- Connects the earth pin of a car's charging plug to the charger's earth wire. In use it carries only milliamps of signal current; in a fault, up to 3 kA until the breaker upstream opens.
- Datum: back face of the socket's insulator, on the contact's axis; forward is toward the plug.
- Plug pin: 6 mm across, pushed in and pulled out at every charge. All contacts together may take at most 100 N.
- The live contacts' mouths are 29.5 mm forward. Earth must connect before them and part after them.
- Insulator: cavity at least 8.9 mm across, ending 33 mm forward. A recess at its back, 10.7 mm across and 2.5 mm deep, stops the contact moving forward.
- Behind: a rubber seal pressed to 1.6 mm, then a retainer with a 6 mm bore whose guard ends 15.1 mm back.
- Wire: 6 mm² stranded copper.
- Damp air. 20,000 a year.

Earth has to connect first, so the sleeve reaches 32 mm forward, 2.5 mm beyond the live contacts, and still ends 1 mm short of the cavity's end.

It is turned from phosphor bronze, which is springy and conducts, and then silver plated. Two crossed slits, 0.8 mm wide and 25 mm long, divide the sleeve into four tines. The bore is 5.7 mm for a 6 mm pin, so each tine is pushed out (6 − 5.7) / 2 = 0.15 mm and presses on the pin.

The front 3 mm has that bore. Behind it, to 17.5 mm from the mouth, the sleeve is relieved to 6.2 mm, so the pin bends the tines at their tips, where they are most flexible. A chamfer at the mouth guides the pin in.

The 10.4 mm collar fits the recess and takes the push and pull. The crimp barrel is 5.6 mm outside and 3.6 mm inside. Its wall alone is π/4 × (5.6² − 3.6²) = 14.5 mm². Phosphor bronze conducts only about 15% as well as copper, so the wall is worth 14.5 × 0.15 = 2.2 mm² of copper, about a third of the wire. That is still enough for a short fault. At 3 kA the wall carries 3000 / 14.5 = 207 A/mm² and warms by 0.115 × 10⁻⁶ × (207 × 10⁶)² / (8800 × 380) = about 1470 °C a second, which is 15 °C if the breaker opens in 10 ms.

CAD program (CadQuery, mm):

```python
"""Earth contact."""

import cadquery as cq

POWER = dict(bore=5.7, relief=6.2, sleeve=8.4, collar=10.4, barrel=5.6, core=3.6, slit=0.8, root=7)
CONTACT_L = 29.5
EARTH_LEAD = 2.5
COLLAR_L = 2.5
BARREL_L = 12
CRIMP_DEPTH = 9
MOUTH = 0.35
BAND_L, RAMP_L, RELIEF_END = 3, 1, 17.5

size = POWER
length = CONTACT_L + EARTH_LEAD

collar = cq.Workplane("XY").circle(size["collar"] / 2).extrude(COLLAR_L)
barrel = cq.Workplane("XY").circle(size["barrel"] / 2).extrude(-BARREL_L)

contact = (
    cq.Workplane("XY")
    .circle(size["sleeve"] / 2)
    .extrude(length)
    .union(collar)
    .union(barrel)
    .faces(">Z")
    .workplane()
    .cskHole(size["bore"], size["bore"] + 2 * MOUTH, 90, depth=length - size["root"] + 1)
)

# so that the pin bends the tines at their tips only
relief = (
    cq.Workplane("XZ", origin=(0, 0, length))
    .polyline([
        (0, -BAND_L),
        (0, -RELIEF_END),
        (size["relief"] / 2, -RELIEF_END),
        (size["relief"] / 2, -BAND_L - RAMP_L),
        (size["bore"] / 2, -BAND_L),
    ])
    .close()
    .revolve(360, (0, 0, 0), (0, 1, 0))
)
contact = contact.cut(relief)

contact = contact.faces("<Z").workplane().hole(size["core"], CRIMP_DEPTH)

slits = cq.Workplane("XY", origin=(0, 0, size["root"]))
contact = (
    contact
    .cut(slits.rect(size["collar"], size["slit"]).extrude(length))
    .cut(slits.rect(size["slit"], size["collar"]).extrude(length))
)

result = contact
```
